- The rear half of a toy robot's hollow right arm. Datum: the shoulder's centre, x along the arm, z across it, y to the front. The halves meet at y = 0.
- Shoulder: the shells leave a ball socket of 11.3 mm radius. A fixed yoke comes in from the body, 6.4 mm high, at y = -4.6 to -0.2. The front half's 6 mm post passes through its eye and ends at y = -4.8, cored for a 2.3 x 8 mm screw from behind. Two thin wires enter behind the yoke, near its lower edge.
- The arm swings from 23 to 53 degrees below level.
- Front half: four pegs, 2 mm across and 2.8 mm long, at (26, 8.5), (26, -2.5), (40, 8.8) and (40, -2.8).
- Hand: a 3.6 mm cross pin at (46.5, 3), reaching y = -7.7; its neck is 13 x 11 mm.
- LED, 5 mm, base at x = 39.5, z = 3.
- Pull on the hand: 90 N. Yearly need: 200,000.

This is a shell whose features all draw along y, so it moulds in ABS without a side action. ABS also takes solvent, which can join the seam and the pegs. The wall is 1.6 mm.

At the shoulder a boss ends at y = -4.8 against the front half's post. That leaves 0.2 mm behind the yoke's eye, however tight the screw. The screw's head sits in a well over a 1.6 mm floor. A slot spans about 85 degrees of the ball's surface, so the yoke's neck clears through the whole swing, and it is deep enough for the wires to pass behind the neck.

The peg holes are 2.2 mm, with room for glue. The socket for the hand's pin bears on 2 mm of its length. Half of a 90 N pull makes 45 / (3.6 x 2) = 6 MPa there. A rib with a stepped recess holds the LED by its base.

CAD program (FreeCAD, mm):

```python
"""Right arm rear."""

import math
import FreeCAD as App
import Part
from FreeCAD import Vector

DRAFT = 0.7
PIN_DRAFT = 0.6
LIMB_WALL = 1.6
FAR = 45  # beyond every skin, front and back
CLEAR = 2.6
WELL = 4.9
WELL_WALL, WELL_FLOOR = 1.3, 1.6
ARM_TILT = 29
BALL_R = 11
UPPER_ARM = [(5, 14, 11, 6.5, 1), (19, 14.5, 19, 7, 0.67), (33, 13, 29, 6, 1), (31.5, -7, 28.5, 0, 1), (21, -9, 21, -0.5, 0.67),
             (13, -7, 14, -0.5, 1)], 10.5
FOREARM = [(33.5, 13, 37, 6, 1), (43, 13, 43, 6, 0.67), (52, 11.5, 48.5, 5.5, 1), (50.5, -6, 48, 0, 1), (41, -8, 41, -0.5, 0.67),
           (31, -8.5, 35.5, -0.5, 1)], 9.5
ARM_CORE = [(3, 5.5, 6, 3, 1), (20, 11.5, 20, 5, 0.67), (45, 10.5, 42, 5, 1), (45, -5.5, 42, 1, 1), (20, -6, 20, 0.5, 0.67), (3, -4, 6, 0, 1)], 7.5
WRIST, WRIST_R, WRIST_HALF = (51, 3), 6.5, 5.5
HAND_PIN, HAND_PIN_D, HAND_PIN_Y, HAND_LED = -4.5, 3.6, 7.7, -11.5  # from the wrist
ARM_PEGS, PEG_D, PEG_L = [(26, 8.5), (26, -2.5), (40, 8.8), (40, -2.8)], 2, 2.8
RUN = 0.15
END_PLAY = 0.2
YOKE_Y = (-4.6, -0.2)


def turned(point, angle):
    """A point of a limb as it lies with the limb tilted down by angle."""
    c, s = math.cos(math.radians(angle)), math.sin(math.radians(angle))
    return point[0] * c + point[1] * s, -point[0] * s + point[1] * c


def box(x0, x1, z0, z1):
    return [(x0, z0), (x1, z0), (x1, z1), (x0, z1)]


def inset(points, by):
    """An outline with each side moved inward."""
    following = points[1:] + points[:1]
    normals = [Vector(a[1] - b[1], b[0] - a[0], 0).normalize() for a, b in zip(points, following)]
    if sum(a[0] * b[1] - a[1] * b[0] for a, b in zip(points, following)) < 0:
        by = -by
    moved = [Vector(p[0], p[1], 0) + (m + n) * (by / (1 + m.dot(n)))
             for p, m, n in zip(points, normals[-1:] + normals[:-1], normals)]
    return [(p.x, p.y) for p in moved]


def prism(points, y0, y1, draft=DRAFT):
    """An outline in x and z drawn from y0 to y1. It narrows on the way, or widens if the draft is negative."""
    end = inset(points, abs(y1 - y0) * math.tan(math.radians(draft)))
    wires = []
    for outline, y in ((points, y0), (end, y1)):
        corners = [Vector(x, y, z) for x, z in outline]
        wires.append(Part.makePolygon(corners + corners[:1]))
    return Part.makeLoft(wires, True, True)


def rod(at, y0, y1, d, draft=0.0):
    """A pin or hole along y, of diameter d at y0, with draft as for prism."""
    length, base, way = abs(y1 - y0), Vector(at[0], y0, at[1]), Vector(0, y1 - y0, 0)
    if draft:
        body = Part.makeCone(d / 2, d / 2 - length * math.tan(math.radians(draft)), length, base, way)
    else:
        body = Part.makeCylinder(d / 2, length, base, way)
    # Seam towards z, where the LED's rib swallows it
    return body.rotated(base, Vector(0, 1, 0), 90)


def peg_hole(at):
    """In a rear half, with room for the glue and for the scatter of both mouldings."""
    return rod(at, 1, -PEG_L - 1.2, PEG_D + 0.2)


def mix(a, b, share):
    return tuple(p + (q - p) * share for p, q in zip(a, b))


def corner(start, tip, end, fullness):
    """The poles of a curve that rounds the corner at tip: fullness 0.55 is a circle's, 1 nearly square."""
    return [Vector(*p) for p in (start, mix(start, tip, fullness), mix(end, tip, fullness), end)]


def bezier_edge(poles):
    curve = Part.BezierCurve()
    curve.setPoles(poles)
    return curve.toShape()


def bezier_face(rows):
    surface = Part.BezierSurface()
    surface.increase(3, 3)
    for u, row in enumerate(rows, 1):
        for v, pole in enumerate(row, 1):
            surface.setPole(u, v, pole)
    return surface.toShape()


def sculpted(rings):
    """A smooth solid over four rings of cubic curves; it passes through the first and the last."""
    faces = [bezier_face([ring[i] for ring in rings]) for i in range(len(rings[0]))]
    faces += [Part.Face(Part.Wire([bezier_edge(poles) for poles in ring])) for ring in (rings[0], rings[-1])]
    return Part.makeSolid(Part.makeShell(faces))


def cushion(form, wall=0.0, fullness=0.8):
    """One half of a limb's segment, rising from its seam to its crown. With wall: the room inside, which runs past the seam."""
    corners, depth = form[0], form[1] - wall
    seam = inset([c[:2] for c in corners], wall)
    crown = [mix(s, c[2:4], max(1, 0.4 / math.dist(s, c[2:4]))) for s, c in zip(seam, corners)]
    lean = inset(seam, fullness * depth * math.tan(math.radians(2)))
    shoulder = [mix(c, s, fullness) for s, c in zip(lean, crown)]
    rings = []
    for outline, h in ((seam, -0.5 if wall else 0.0), (lean, fullness * depth), (shoulder, depth), (crown, depth)):
        p = [(u, -h, v) for u, v in outline]
        rings.append([corner(mix(p[i - 1], p[i], 0.5), p[i], mix(p[i], p[(i + 1) % len(p)], 0.5), c[4]) for i, c in enumerate(corners)])
    return sculpted(rings)


def ball(wall=0.0):
    return Part.makeSphere(BALL_R - wall, Vector(0, 0, 0), Vector(0, -1, 0), -4 if wall else 0, 90, 360)


def arm_skin(wall=0.0):
    return ball(wall).fuse([cushion(form, wall) for form in (ARM_CORE, UPPER_ARM, FOREARM)])


def arm_openings():
    """The wrist; and the slot in the ball for yoke and wires."""
    centre = Vector(WRIST[0] - 2.8, 0, WRIST[1])
    ellipse = Part.Ellipse(centre + Vector(0, 0, WRIST_R + RUN), centre + Vector(0, WRIST_HALF + RUN, 0), centre)
    wrist = Part.Face(Part.Wire([ellipse.toShape()])).extrude(Vector(6, 0, 0))
    slot = [turned((r, 0), -angle - ARM_TILT) for r, angle in ((5.5, 144), (14, 152), (14, 195), (14, 234), (5.5, 242))]
    return [wrist, prism(slot, -6.8, 1, -3)]


def arm_well():
    return rod((0, 0), YOKE_Y[0] - END_PLAY - WELL_FLOOR, -FAR, WELL, -PIN_DRAFT)


def led_cradle(led):
    """A body of revolution from corners given as place along the axis and radius."""
    profile = [(-2, 0), (-2, 1.9), (-0.05, 1.9), (-0.05, 3), (1.05, 3), (1.05, 2.55), (3, 2.55), (3, 0), (-2, 0)]
    face = Part.Face(Part.makePolygon([Vector(led + h, r, WRIST[1]) for h, r in profile]))
    return face.revolve(Vector(led, 0, WRIST[1]), Vector(1, 0, 0), 360)


def arm_half():
    """Of the right arm, along x from the middle of the ball."""
    pin, led, joint = (WRIST[0] + HAND_PIN, WRIST[1]), WRIST[0] + HAND_LED, YOKE_Y[0] - END_PLAY
    room = arm_skin(LIMB_WALL)
    room = room.cut([rod((0, 0), joint, -FAR, WELL + 2 * WELL_WALL, -PIN_DRAFT)])
    room = room.cut([rod(at, 0, -FAR, PEG_D + 2.2, -PIN_DRAFT) for at in ARM_PEGS])
    room = room.cut([rod(pin, -WRIST_HALF - 0.2, -FAR, HAND_PIN_D + 2.4),
                     prism(box(led - 1.2, led + 2.2, -15, 15), 0, -12, -DRAFT)])
    half = arm_skin().cut(room)
    half = half.cut(arm_openings())
    # Cradle for the LED, socket for the hand's pin
    half = half.cut([led_cradle(led), rod(pin, 0, -HAND_PIN_Y - 0.3, HAND_PIN_D + 0.15)])
    half = half.cut([arm_well(), rod((0, 0), 0, joint - 3, CLEAR), *map(peg_hole, ARM_PEGS)])
    return half.removeSplitter()


result = arm_half()
Part.show(result)
```
